In a bicycle cassette, two hardened steel sprocket rings are held for life on the arms of an aluminium carrier, and this fastener joins the three layers at each arm. Measured up from the underside of the lower ring, the lower ring fills 0 to 1.8 mm, the arm 1.8 to 4.35 mm and the upper ring 4.35 to 6.15 mm; all have 4.2 mm holes, and the upper one is countersunk at 90° to 6.2 mm across. A chain passes 0.15 mm above the upper face, so nothing may stand proud there, while 2 mm is free below the lower ring. The worst-placed fastener takes about 1,400 N in shear, in rain and road salt, and 420,000 are needed a year.

Nothing may stand above the upper ring and the joint is never undone, so I use a rivet with a countersunk head. It is cold headed from 4 mm stainless 304 wire, which resists salt and is soft enough to upset; heading also suits 420,000 a year. When set, the shank swells to fill the 4.2 mm holes and takes out the play. The shear is then 1,400 N / 13.9 mm² = 101 MPa.

The head has a 90° cone and is 5.6 mm across, inside the 6.2 mm countersink. Its crown rises 0.2 mm from a 0.1 mm rim and ends level with the ring's face at 6.15 mm. The tail is upset to 5.5 mm across and 1.0 mm high, half of the room below, with its edges rounded 0.3 mm.

CAD program (CadQuery, mm):

```python
"""Rivet. As set: shank and cone fill their holes, and the tail is upset under the lower ring."""

import math

import cadquery as cq

PLATE, GAP = 1.8, 2.55
STEP = PLATE + GAP
RIVET_HOLE, SINK_D = 4.2, 6.2  # for rivets of 4 mm wire with a raised 90 degree countersunk head
HEAD_D, HEAD_RISE, HEAD_RIM = 5.6, 0.2, 0.1
RIVET_TOP = STEP + PLATE
RIVET_GRIP = RIVET_TOP - (SINK_D - RIVET_HOLE) / 2
TAIL_D, TAIL_H, RIVET_R = 5.5, 1.0, 0.3


def rivet_head():
    """Section from the shank to the crown, which lies level with the face of the upper ring."""
    rim = RIVET_TOP - HEAD_RISE
    return [(RIVET_HOLE / 2, RIVET_GRIP), (HEAD_D / 2, rim - HEAD_RIM), (HEAD_D / 2, rim), (0, RIVET_TOP)]


*cone, rim, crown = rivet_head()
crown_r = ((HEAD_D / 2) ** 2 + HEAD_RISE**2) / (2 * HEAD_RISE)
crown_mid = (HEAD_D / 4, RIVET_TOP - crown_r + math.sqrt(crown_r**2 - (HEAD_D / 4) ** 2))

tail = cq.Workplane("XY").circle(TAIL_D / 2).extrude(-TAIL_H).edges("%CIRCLE").fillet(RIVET_R)
rivet = (
    cq.Workplane("XZ")
    .polyline([(0, 0), (RIVET_HOLE / 2, 0), *cone, rim])
    .threePointArc(crown_mid, crown)
    .close()
    .revolve(360, (0, 0, 0), (0, 1, 0))
    .union(tail)
)

result = rivet
```
